Inside a breaker's trip coil a steel plunger must slide 2.1 mm freely after years at rest. Design the sleeve that guides it and gives it a rest position.

Along the axis, from the back of the fixed contact:
- 0 to 4.7 mm: fixed core, 6.35 mm in diameter.
- 6.8 to 15.05 mm: plunger at rest, 6 mm in diameter. A 2.7 N spring pushes it away from the core, and the sleeve must stop it there.
- 0 to 11.45 mm: coil, 8.1 mm inside.
- 11.75 to 12.75 mm: steel yoke with an 8 mm hole, through which the sleeve is pushed in.
- 16.2 mm: the shell's wall, behind the sleeve.

The coil carries 63 A and gives off about 0.95 W (63² x 0.24 mΩ), with short bursts at up to 3 kA. Yearly need: 120,000.

The sleeve fills the ring between plunger and coil, so its wall is only 0.7 mm. It sits against hot copper, and a sleeve that softened would grip the plunger. PPS with 40% glass keeps its shape there. It is moulded on a single core pin, open at one end.

- **Bore:** 6.5 mm at the mouth, narrowing by 0.5° a side to 6.24 mm at the bottom. That lets the pin out, passes the 6.35 mm core where the bore is wide, and still leaves the plunger more than 0.2 mm.
- **Outside:** 7.9 mm at the mouth with the same taper, so the wall stays even. The mouth goes in first, and at 8 mm it would have no clearance in the yoke's 8 mm hole: a sleeve moulded a few hundredths large would jam. At 7.9 mm it has 0.1 mm, and the wall is still 0.7 mm. Once home, the sleeve has 0.3 mm of play in the yoke.
- **Closed end:** 1 mm thick, with its inner face at 15.05 mm. The spring holds the plunger against it, and so pushes the sleeve back to the shell's wall. The stroke is therefore 2.1 mm plus the sleeve's play of 0.15 mm, 2.25 mm at most.
- **Length:** 16.05 mm. Between the fixed contact and the shell's wall it can shift only 0.15 mm, so it needs no fastening.

The part in FreeCAD (millimetres):

```python
"""Coil tube."""

import math

import FreeCAD as App
import Part
from FreeCAD import Vector

DRAFT = 0.5
COIL_X = -6.4
WIRE = 3.2
TUBE_D = 7.9  # the mouth passes the yoke's 8 mm hole
TUBE_BORE = 6.5
TUBE_X = -20.85
FIXED_X = COIL_X + WIRE / 2  # back of the fixed contact


def drafted_cylinder(radius, height):
    """Cylinder down from the fixed contact, narrowing by the draft."""
    end_radius = radius - height * math.tan(math.radians(DRAFT))
    return Part.makeCone(radius, end_radius, height, Vector(0, 0, FIXED_X), Vector(0, 0, -1))


tube = drafted_cylinder(TUBE_D / 2, FIXED_X - TUBE_X)
bore = drafted_cylinder(TUBE_BORE / 2, FIXED_X - (TUBE_X + 1))

result = tube.cut(bore)
Part.show(result)
```
